An Arduino Uno R3 sits above the batteries of a small robot and needs a carrier. Datum: the middle of the controller board, seen from above; x forward, y left.

- The board is 68.6 x 53.3 mm. Its holes are at (-20.3, -24.15), (31.7, -19.05), (31.7, 8.95) and (-19.1, 24.15). The last lies so near a socket that only a very small screw head fits.
- The solder side must stand 3 mm clear.
- In front, the carrier rests on a plastic block, 21 mm wide, which takes two 3 mm screws at (39.5, 6) and (39.5, -6). They must come out with the controller in place.
- Farther back it lies on a battery tray's walls at the same height.
- There is room below for screw points at the four holes.
- Hands press plugs into the board from above.
- One a year, no short circuits.

The carrier must insulate, hold small screws and not sag when someone presses in a plug. Plywood of 6 mm does all three, and the router drills and cuts it in one go.

It is the board's outline plus 3 mm all round, drawn out by another 9 mm in front: 83.6 x 59.3 mm, with 3 mm corners. The extra nose brings the two fixing screws out from under the board, so carrier and controller lift off together. Their holes are 3.2 mm and countersunk, which keeps the heads flush beside the board's edge.

The four pilots follow the board's own pattern. Three are 2 mm, for 2.9 mm screws. The fourth is 1.5 mm, for a 2.2 mm screw whose head clears the socket. Bought 3 mm spacers hold the solder side off the wood. The pilots go right through, so the screws bite in the full 6 mm and their points may come out below, where there is room for them.

CAD program (CadQuery, mm):

```python
"""Platform."""

import cadquery as cq

LEFT, RIGHT = 1, -1
SIDES = (LEFT, RIGHT)
WOOD_D = 3
PILOT_NO2 = 1.5
PILOT_NO4 = 2
CLEAR_NO4 = 3.2
SINK_D = 2 * WOOD_D
SERVO_W = 20
REAR_D = 68
REAR_Z = REAR_D / 2
BASE_Z, BASE_T = REAR_Z + SERVO_W / 2, 12.7
DECK = BASE_Z + BASE_T
STRAP_H = 32.2
PLATFORM_X, PLATFORM_T, PLATFORM_RIM, PLATFORM_R = 72, 6, 3, 3
PLATFORM_NOSE, PLATFORM_SCREW_X, PLATFORM_SCREW_Y = 9, 39.5, 6
PLATFORM_Z = DECK + STRAP_H
SPACER_L = 3
BOARD_L = 68.6
BOARD_W = 53.3
BOARD_HOLES = [(14, 2.5), (66, 7.6), (66, 35.6), (15.2, 50.8)]  # the Uno's pattern; the last lies so near a socket that it takes a #2 screw
BOARD_PILOTS = [PILOT_NO4, PILOT_NO4, PILOT_NO4, PILOT_NO2]
BOARD_AT = cq.Vector(PLATFORM_X - BOARD_L / 2, -BOARD_W / 2, PLATFORM_Z + PLATFORM_T + SPACER_L)
PLATFORM_HOLES = [(BOARD_AT.x + x - PLATFORM_X, BOARD_AT.y + y) for x, y in BOARD_HOLES]
PLATFORM_SCREWS = [(PLATFORM_SCREW_X, s * PLATFORM_SCREW_Y) for s in SIDES]

platform = (
    cq.Workplane("XY", origin=(PLATFORM_NOSE / 2, 0, 0))
    .box(
        BOARD_L + 2 * PLATFORM_RIM + PLATFORM_NOSE,
        BOARD_W + 2 * PLATFORM_RIM,
        PLATFORM_T,
        centered=(True, True, False),
    )
    .edges("|Z")
    .fillet(PLATFORM_R)
    .faces(">Z")
    .workplane(origin=(0, 0, PLATFORM_T))
    .pushPoints(PLATFORM_SCREWS)
    .cskHole(CLEAR_NO4, SINK_D, 90)
)
for place, pilot in zip(PLATFORM_HOLES, BOARD_PILOTS):
    platform = (
        platform.faces(">Z")
        .workplane(origin=(0, 0, PLATFORM_T))
        .pushPoints([place])
        .hole(pilot)
    )

result = platform
```
